Should a robot's shoulder drive run away, two lugs on the upper arm must meet a fixed block, one at each end of the swing. The block sits on a flat seat with two M16 threads, 28 mm deep and 30 apart along the direction of impact. The lugs begin 12 mm above the seat. At contact each lug's face stands 20° off the radial line through the block's middle, with the space between the faces widening away from the shoulder axis, and must be stopped 46 mm from that middle, measured square to the face. That middle lies 201 mm from the shoulder axis, and the lugs end 214 mm from it, with corners rounded to 7 mm. Rubber buffers of 38 × 13 mm with a 6 mm long M6 stud are supplied. Impact reaches 72 kN. Quantity: 300 a year.

The block takes 72 kN from either side, so it is solid S235, sawn from flat bar and blackened. Both ends are mitred by 20°, so that each lug lands flat on its buffer and doesn't peel it off. At mid-width the block is 70 mm long, which with a 13 mm buffer puts the contact 46 mm out.

The buffers sit 31 mm above the seat. Their lower edge is then at 12, where the lugs begin, so no height is lost. Away from the shoulder axis each lug ends 13 mm past the buffer's middle, and its flat 6 mm past it, so a rim of the buffer up to 6 mm wide stays bare there.

Two M16 screws of class 12.9 hold the block. If friction is ignored, 72 kN over 314 mm² is 229 MPa of shear, which they bear. Tipping adds about 39 kN to the further screw, less than its preload. The block is 40 wide and 52 high, and the heads are sunk 17 mm.

The part in CadQuery (millimetres):

```python
"""Stop block. z = 0 lies on the seat, and +y looks toward the shoulder axis; each end is slanted to lie flat on its lug, and takes a buffer."""

import math
import cadquery as cq

PITCH = {4: 0.7, 5: 0.8, 6: 1, 8: 1.25, 10: 1.5, 12: 1.75, 14: 2, 16: 2, 20: 2.5}
CLEAR = {4: 4.5, 5: 5.5, 6: 6.6, 8: 9, 10: 11, 12: 13.5, 14: 15.5, 16: 17.5, 20: 22}
TAP_DRILL = {4: 3.3, 5: 4.2, 6: 5, 8: 6.8, 10: 8.5, 12: 10.2, 14: 12, 16: 14, 20: 17.5}
SINK = {4: 8, 5: 10, 6: 11, 8: 15, 10: 18, 12: 20, 14: 24, 16: 26, 20: 33}  # counterbores for cap screw heads
STOP_BLOCK = (70, 40, 52)
STOP_SLANT = 20
STOP_SCREWS = 30
STOP_PAD = (38, 13, 31)


def polar(radius, degrees):
    return radius * math.cos(math.radians(degrees)), radius * math.sin(math.radians(degrees))


def tap(plane, m, depth):
    """Threads along the plane's x axis; a blind one is drilled two pitches deeper."""
    core, floor = TAP_DRILL[m] / 2, depth + 2 * PITCH[m]
    return (
        cq.Workplane(plane)
        .polyline([(0, 0), (0, m / 2), (-depth, m / 2), (-depth, core), (-floor, core), (-floor - core * 0.364, 0)])
        .close()
        .revolve(360, (0, 0, 0), (1, 0, 0))
    )


length, width, height = STOP_BLOCK
lean = width / 2 * math.tan(math.radians(STOP_SLANT))

block = (
    cq.Workplane("XY")
    .polyline([(sx * (length / 2 - sy * lean), sy * width / 2) for sx, sy in ((1, 1), (-1, 1), (-1, -1), (1, -1))])
    .close()
    .extrude(height)
)

# screw holes
block = (
    block.faces(">Z")
    .workplane(origin=(0, 0, height))
    .rarray(STOP_SCREWS, 1, 2, 1)
    .cboreHole(CLEAR[16], SINK[16], 17)
)

# buffer thread
end = cq.Plane(origin=(length / 2, 0, STOP_PAD[2]), xDir=(*polar(1, STOP_SLANT), 0), normal=(0, 0, 1))
thread = tap(end, 6, 8)
block = block.cut(thread).cut(thread.mirror("YZ"))

result = block
```
